Two angular contact bearings (17 x 30 x 7 mm), back to back, carry the hand of a wafer robot on a fixed post. A nut clamps their inner rings, and this part sets the distance between those rings.

- The post is 17 mm across.
- The outer rings lie against a web in the hub, 12 mm long with a 26 mm bore. The inner rings must stand equally far apart, so that the bearings get just their built-in preload.
- The inner rings' side faces reach out to about 21 mm across.
- A sprung earthing tip, 2.5 mm wide, passes through the hub and rubs on this part with 2 N; static must drain through it.
- The hand tilts the joint with about 4 N m.
- 300 a year, cleanroom air.

Length is what matters here. A spacer shorter than the hub's web adds preload, and a longer one takes it away, so each ring is turned 0.1 mm over its 12 mm, and ground at assembly until it is 0 to 2 µm longer than its own hub's web.

The bore is 17.1 mm, free on the post, so that the end faces alone decide how the rings sit. The outside is 20.5 mm: inside the inner rings' faces, and 2.75 mm clear of the hub all round. That leaves a wall of 1.7 mm and 100 mm² of end face. The tilt of 4 N m, over the 19 mm between bearing centres, loads each bearing with 210 N radially. Even as much again along the ring would be only 2 MPa. The nut presses harder: tightened with 7 N m it gives about 2 kN, or 20 MPa, and shortens the ring by 1.2 µm. That is why it is ground to the long side: clamped, it stands between 1.2 µm short of the web and 0.8 µm over it.

The earthing tip settles the material. Anodised aluminium would insulate, and bare aluminium would wear under the tip and shed particles. 304 stays bare, conducts and doesn't rust. It is turned from bar, and the grinding leaves both faces parallel within 2 µm.

The model, in CadQuery:

```python
"""Wrist spacer."""

import cadquery as cq

BODY_H = 603
FLANGE_T = 12
FLANGE_TOP = BODY_H + FLANGE_T
COLLAR_H = 4
OVERTRAVEL = 3.5  # free under the parked arm and elbow
ARM_Z = FLANGE_TOP + COLLAR_H + OVERTRAVEL
FORE_Z = ARM_Z + 43.5
HAND_Z = FORE_Z + 37
FORE_FLOOR = 4  # under the wrist post
JOINT_D = 17
JOINT_FLANGE_T = 6
JOINT_SPACER_D = 20.5
HUB_BEARING_W = 7

HUB_Z = JOINT_FLANGE_T + 1
WRIST_HUB_TOP = HAND_Z - FORE_Z - FORE_FLOOR
hub_top = WRIST_HUB_TOP

length = hub_top - HUB_Z - 2 * HUB_BEARING_W
spacer = (
    cq.Workplane("XY")
    .circle(JOINT_SPACER_D / 2)
    .circle((JOINT_D + 0.1) / 2)
    .extrude(length)
)

result = spacer
```
